Across the upper bow of a deep-sea vehicle, between two upright plates 1,690 mm apart, a single bar carries lamps and small instruments. Four lamps of 2.6 kg sit 190 mm ahead of it on arms whose ends are flat, 15 mm thick and 40 mm high, at 260 and 790 mm to both sides of the middle. Three instruments, 3.3 kg in all, stand on top, each held from below by two M8 screws 40 mm apart along the bar, centred at the middle and at 560 and 680 mm to port. A rope may snag it with 1 kN anywhere, it dives to 600 bar, and one is built a year.

A snagged rope loads this bar far more than its lamps do. In the middle, 1 kN gives 1,000 x 1.69 / 4 = 423 N m.

I use 6061 box section of 50 x 50 x 5 mm, sawn to 1,690 mm and welded between the plates. At the screw holes in the middle it has about 9,500 mm³, so it sees 45 MPa, against some 110 MPa for metal beside a weld. It bends by 5 mm at most. A closed section also resists the twist of lamps that hang out in front, which an angle or a channel would do poorly.

The front face is flat and 50 mm high, so a 40 mm arm end leaves 5 mm above and below for its weld.

The six screw holes are 14 mm wide and take welded sleeves, which keep the screws from crushing the hollow bar. Two 12 mm flood holes, 70 mm from the ends, let water in and air out.

The part in FreeCAD (millimetres):

```python
"""Lamp bar."""

import FreeCAD as App
import Part
from FreeCAD import Vector

SLEEVE = {8: (14, 2.5), 12: (20, 3), 20: (30, 4)}  # tube and wall of the sleeve that keeps a bolt from crushing a box section; its welds are dressed flush
PAD = [(-20, 0), (20, 0)]  # the two M8 holes of every instrument
FLOOD_D, FLOOD_END = 12, 70  # every tube floods at depth
FOAM_Y = 845
BAR = (50, 50, 5)
FLASHER_Y, HYDROPHONE_Y = -560, -680
BOLT_HOLES = {
    "Lamp bar": (8, "Bar sleeve", [(y + x, 0) for y in (FLASHER_Y, HYDROPHONE_Y, 0) for x, _ in PAD]),
}


def drill(shape, spots, d):
    """Upright holes right through."""
    return shape.cut([Part.makeCylinder(d / 2, 4000, Vector(x, y, -2000)) for x, y in spots])


def box_section(section, start, end, bolts=None):
    """A length of box section along x, with its flood holes and the upright holes for its sleeves."""
    w, h, wall = section
    outer = Part.makeBox(end - start, w, h, Vector(start, -w / 2, -h / 2))
    inner = Part.makeBox(end - start, w - 2 * wall, h - 2 * wall, Vector(start, wall - w / 2, wall - h / 2))
    tube = outer.cut(inner)
    tube = drill(tube, [(start + FLOOD_END, 0), (end - FLOOD_END, 0)], FLOOD_D)
    if bolts:
        tube = drill(tube, bolts[2], SLEEVE[bolts[0]][0])
    return tube


bar = box_section(BAR, -FOAM_Y, FOAM_Y, BOLT_HOLES["Lamp bar"])

result = bar
Part.show(result)
```
